- Stands still in the mouth of a turning conveyor roller and hangs its undriven end from a deck.
- Datum: the roller's axis and the end face of its tube.
- The tube's mouth is 54.8 mm wide to 23 mm deep. A hub that turns with the tube starts 25 mm deep.
- It holds a sealed self-aligning bearing, 12 x 32 x 14 mm, which lies 9 to 23 mm inside the tube. The bearing must be able to slide by 0.5 mm along the axis, as the deck bends.
- The axle goes on outward, 8 mm across, and tilts by up to 0.6 degrees.
- The deck's underside is 20 mm above the axis and starts 6 mm outside the tube. Two M5 screws come down through it, 10 mm outside the tube and 8 mm to each side.
- Load: 981 N down at the bearing. 80 a year.

The bearing hangs 26 mm inboard of the screws, so the lug between them is bent by 981 × 0.026 = 25.5 N m. It is 5 mm thick and about 40 mm wide, less two threads: 125 mm³, or 204 MPa. Tempered 42CrMo4 bears this with room to spare. The lug reaches 5.5 mm past the screws and pries on that tip, which loads each screw with 2.8 kN.

The piece is turned from one round. A 38 mm boss holds the bearing, and a 53.5 mm rim closes the tube's mouth with 0.65 mm all round. The lug is what the mill leaves of a longer rim, so nothing is welded.

The seat is 32.02 mm wide and 14.5 mm deep, so the bearing can slide. Behind it, a 26 mm relief clears the inner ring and seal. A 9 mm hole lets the tilting axle through.

The model, in build123d:

```python
"""Idle hanger. z is the roller's axis and points out of the tube, whose end face lies at z = 23; y is up.

HANGER_AT and LUG_SCREW_AT count from the middle of the roller's length.
"""

from build123d import *

LEAD = 0.5  # lead-in chamfer
SIDES = (1, -1)
ROLLER_DROP = 20
SHELL_L = 410
HANGER_D, HANGER_T = 53.5, 3.5
HANGER_L = 23
HANGER_BOSS_D = 38
IDLE_HOLE_D = 9
HANGER_RELIEF_D, HANGER_RELIEF_L = 26, 18  # clears the inner ring and the seal
HANGER_AT = SHELL_L / 2 - HANGER_L
LUG_L, LUG_T, LUG_R = 15.5, 5, 1  # the lug, cut from a round as wide as the hanger's rim, lies against the deck and bears 26 N m
LUG_SCREW_X, LUG_SCREW_AT = 8, 215  # M5
BEARING_D = 32
BEARING_W = 14
BEARING_PLAY = 0.02
BEARING_FLOAT = 0.5  # the idle bearing slides in its hanger as the deck bends
UP = (Align.CENTER, Align.CENTER, Align.MIN)


def rims(part, *circles):
    """The round edges about z of these (diameter, height)."""
    edges = part.edges().filter_by(GeomType.CIRCLE)
    return [e for e in edges for d, z in circles if abs(2 * e.radius - d) < 1e-3 and (e.arc_center - Vector(0, 0, z)).length < 1e-3]


hole_d = IDLE_HOLE_D
seat_h = BEARING_W + BEARING_FLOAT

with BuildPart() as part:
    Cylinder(HANGER_BOSS_D / 2, HANGER_L, align=UP)
    with Locations((0, 0, HANGER_L - HANGER_T)):
        Cylinder(HANGER_D / 2, HANGER_T + LUG_L, align=UP)
    with BuildSketch(Plane.YZ):
        with Locations((ROLLER_DROP - LUG_T / 2, HANGER_L)), GridLocations(HANGER_D + LUG_T, 0, 2, 1):
            RectangleRounded(HANGER_D, 2 * LUG_L, LUG_R, align=(Align.CENTER, Align.MIN))
    extrude(amount=HANGER_D, both=True, mode=Mode.SUBTRACT)
    Hole(hole_d / 2)
    Hole(HANGER_RELIEF_D / 2, HANGER_RELIEF_L)
    Hole((BEARING_D + BEARING_PLAY) / 2, seat_h)
    chamfer(rims(part, (HANGER_BOSS_D, 0), (HANGER_D, HANGER_L - HANGER_T), (BEARING_D + BEARING_PLAY, 0)), LEAD)
    with Locations(*[Location((a * LUG_SCREW_X, ROLLER_DROP, LUG_SCREW_AT - HANGER_AT), (-90, 0, 0)) for a in SIDES]):
        Hole(5 / 2, LUG_T)

result = part.part
```
